Dried air leaves a small acrylic box on the quadcopter through this fitting and goes on by hose to the particle sensor.

Take the box's outer face as zero. The wall is 3 mm thick with a 6 mm hole. Inside, a wire-mesh sleeve of 5.75 mm bore starts 4 mm behind the outer face, on the same axis; the fitting has to hold its end. Outside comes a silicone hose, 6 mm bore and 8.5 mm outside, which weighs 9 g and is pulled off by hand when the box is refilled. The flow is 1 L/min under slight suction, and no outside air may leak in. We need ten a year.

Hose, wall and sleeve share one axis, so the fitting is a plain turned piece in 6061-T6.

The stem is 5.92 mm across, which leaves a thin glue gap in the wall's hole. It is 7 mm long: 3 mm lie in the wall, and the last 3 mm hold the mesh sleeve, which stretches slightly over it. A small chamfer leads it in.

A flange, 9 mm across and 2 mm thick, stops the stem at the right depth, covers the glue line and gives the hose a shoulder.

The barb is 8 mm long, with a 6 mm shank and a 6.5 mm ridge. The ridge stretches the hose by 8%, which seals it against slight suction and holds its few grams without a clip, yet lets it pull off by hand.

A straight 4 mm passage keeps 1 L/min down to 1.3 m/s and leaves 0.6 mm of wall at the barb's tip.

The part in build123d (millimetres):

```python
"""Outlet nipple."""

from build123d import *

HOSE_BORE = 6
THIN_BORE = 4
NIPPLE_STEM, NIPPLE_FLANGE_D, NIPPLE_FLANGE_T, BARB_L = 7, 9, 2, 8
THIN_PASSAGE = 2.5
PASSAGE = 4
COLLAR_OD, COLLAR_H, COLLAR_STEM = 18, 16, 12


def half_section(*points):
    """The section of a round piece, as (radius, z)."""
    with BuildSketch(Plane.XZ) as sketch:
        with BuildLine():
            Polyline(*points, close=True)
        make_face()
    return sketch.sketch


def barb(d, start, length=BARB_L):
    """Outline of a hose barb with a shank d across, from its root at z = start to its tip."""
    return [(d / 2, start), (d / 2, start + length - 4), (d / 2 + 0.25, start + length - 3), (d / 2 - 0.4, start + length)]


def nipple_outside(stem, flange_d, flange_t, hose):
    """Stem below z = 0, flange, barb."""
    r = HOSE_BORE / 2 - 0.04
    return [(r - 0.4, -stem), (r, 0.4 - stem), (r, 0), (flange_d / 2, 0), (flange_d / 2, flange_t - 0.4), (flange_d / 2 - 0.4, flange_t), *barb(hose, flange_t)]


NIPPLES = {"outlet": (nipple_outside(NIPPLE_STEM, NIPPLE_FLANGE_D, NIPPLE_FLANGE_T, HOSE_BORE), PASSAGE),
           "inlet": (nipple_outside(NIPPLE_STEM, NIPPLE_FLANGE_D, NIPPLE_FLANGE_T, THIN_BORE + 0.4), THIN_PASSAGE),
           "collar": (nipple_outside(COLLAR_STEM, COLLAR_OD, COLLAR_H, HOSE_BORE), PASSAGE)}


def nipple(outside, passage):
    with BuildPart() as part:
        revolve(half_section(*outside, (passage / 2, outside[-1][1]), (passage / 2, outside[0][1])), Axis.Z)
    return part.part


result = nipple(*NIPPLES['outlet'])
```
